Inside the joint servo of a small hobby robot, this gear turns freely on a fixed 1.2 mm steel pin and passes the drive from a 10-tooth pinion of module 0.35 to a 30-tooth wheel of module 0.45, both on one axis 8.8 mm from the pin, at ratios of 3.9 and 3.75 to 1. Measured up the pin from the lower thrust face, the driving pinion ends at 1.17 mm, the driven wheel (14.4 mm across) lies between 1.22 and 3.67 mm, and the upper thrust face stands at 3.77 mm. It carries 74 mN m when the servo stalls and a third of that for long spells, greased, in a closed case that may reach 60 °C; 32,000 are needed a year.

The ratios fix 39 teeth on the wheel and 8 on the pinion, and I mould both as one piece. At 32,000 a year that is far cheaper than cutting metal. Glass-filled PBT keeps its strength in damp air.

The wheel is 1 mm thick, because the driven wheel passes over it; 0.2 mm stays between them. The pinion takes all the remaining height, 2.7 mm, since its teeth are loaded most: 74 / 1.69 = 44 N before friction. Its teeth are shifted outward by 0.45 modules, which thickens their roots. I estimate about 100 MPa there at stall, against 135 at break at room temperature; near 60 °C little margin is left.

The bore is 1.23 mm, for 0.03 of play, and leaves 0.85 mm of resin under the pinion's roots. The melt enters through a 0.6 mm diaphragm across the bore on the wheel's side, so it reaches all teeth evenly and leaves no weld line. A 1.5 mm drill removes the diaphragm and leaves a lead-in for the pin.

CAD program (CadQuery, mm):

```python
"""Second gear. The pin's axis is z, and the lower thrust face lies at z = 3.125."""

import math
import cadquery as cq

GEAR_RUN = 0.03
# low, high: the wheel's faces; the pinion's shift and both addenda in modules
STAGES = {
    1: dict(module=0.35, pinion=10, wheel=39, centres=8.8, low=3.15, high=4.15, shift=0.25, pinion_tip=1.25, wheel_tip=1.3),
    2: dict(module=0.45, pinion=8, wheel=30, centres=8.8, low=4.35, high=6.8, shift=0.45, pinion_tip=1.35, wheel_tip=1.05),
}
PRESSURE, TIP_GAP = math.radians(20), 0.25  # the gap in modules
BACKLASH, END_PLAY = 0.04, 0.05
SECOND_GATE = (1.5, 0.6)
PIN_B_D = 1.2


def polar(radius, degrees):
    return radius * math.cos(math.radians(degrees)), radius * math.sin(math.radians(degrees))


def involute(z, module, teeth, shift, addendum, dedendum):
    """A spur gear's outline at the height z with a tooth on +x; its roots are round."""
    pitch = module * teeth / 2
    base, tip, root = pitch * math.cos(PRESSURE), pitch + module * addendum, pitch - module * dedendum
    unwound = lambda r: math.tan(math.acos(min(base / r, 1))) - math.acos(min(base / r, 1))
    thick = module * (math.pi / 2 + 2 * shift * math.tan(PRESSURE)) - BACKLASH / 2
    half = lambda r: math.degrees(thick / (2 * pitch) + unwound(pitch) - unwound(r))
    foot = max(root + 0.42 * module, base)
    flank, step = (foot, (foot + tip) / 2, tip), 360 / teeth
    outline = cq.Workplane("XY", origin=(0, 0, z)).moveTo(*polar(foot, -half(foot)))
    for k in range(teeth):
        at = k * step
        up, down = [polar(r, at - half(r)) for r in flank], [polar(r, at + half(r)) for r in flank[::-1]]
        outline = (
            outline.threePointArc(up[1], up[2])
            .lineTo(*down[0])
            .threePointArc(down[1], down[2])
            .threePointArc(polar(root, at + step / 2), polar(foot, at + step - half(foot)))
        )
    return outline.close()


def root_depth(stage, mating_tip):
    """The dedendum that clears the other gear's addendum."""
    return mating_tip + TIP_GAP - (stage["centres"] / stage["module"] - (stage["pinion"] + stage["wheel"]) / 2)


def pinion_outline(stage, z):
    return involute(z, stage["module"], stage["pinion"], stage["shift"], stage["pinion_tip"], root_depth(stage, stage["wheel_tip"]))


def wheel_outline(stage, z):
    """The wheel takes the shift that the centre distance leaves."""
    teeth = stage["pinion"] + stage["wheel"]
    working = math.acos(stage["module"] * teeth / 2 * math.cos(PRESSURE) / stage["centres"])
    shifts = teeth * (math.tan(working) - working - math.tan(PRESSURE) + PRESSURE) / (2 * math.tan(PRESSURE))
    return involute(z, stage["module"], stage["wheel"], shifts - stage["shift"], stage["wheel_tip"], root_depth(stage, stage["pinion_tip"]))


stage = STAGES[1]
low, high = stage["low"], stage["high"]
top = STAGES[2]["high"] + END_PLAY
drill, diaphragm = SECOND_GATE
floor = low + diaphragm

# The wheel of one stage with the pinion of the next
wheel = wheel_outline(stage, low).extrude(high - low)
pinion = pinion_outline(STAGES[2], high).extrude(top - high)
bore = cq.Workplane("XY", origin=(0, 0, floor)).circle((PIN_B_D + GEAR_RUN) / 2).extrude(top - floor)

# The gate's hole ends in the drill's point
drilled = (
    cq.Workplane("XZ")
    .polyline([(0, low), (drill / 2, low), (drill / 2, floor), (0, floor + drill / 2 / math.tan(math.radians(59)))])
    .close()
    .revolve(360, (0, 0), (0, 1))
)

result = wheel.union(pinion).cut(bore).cut(drilled)
```
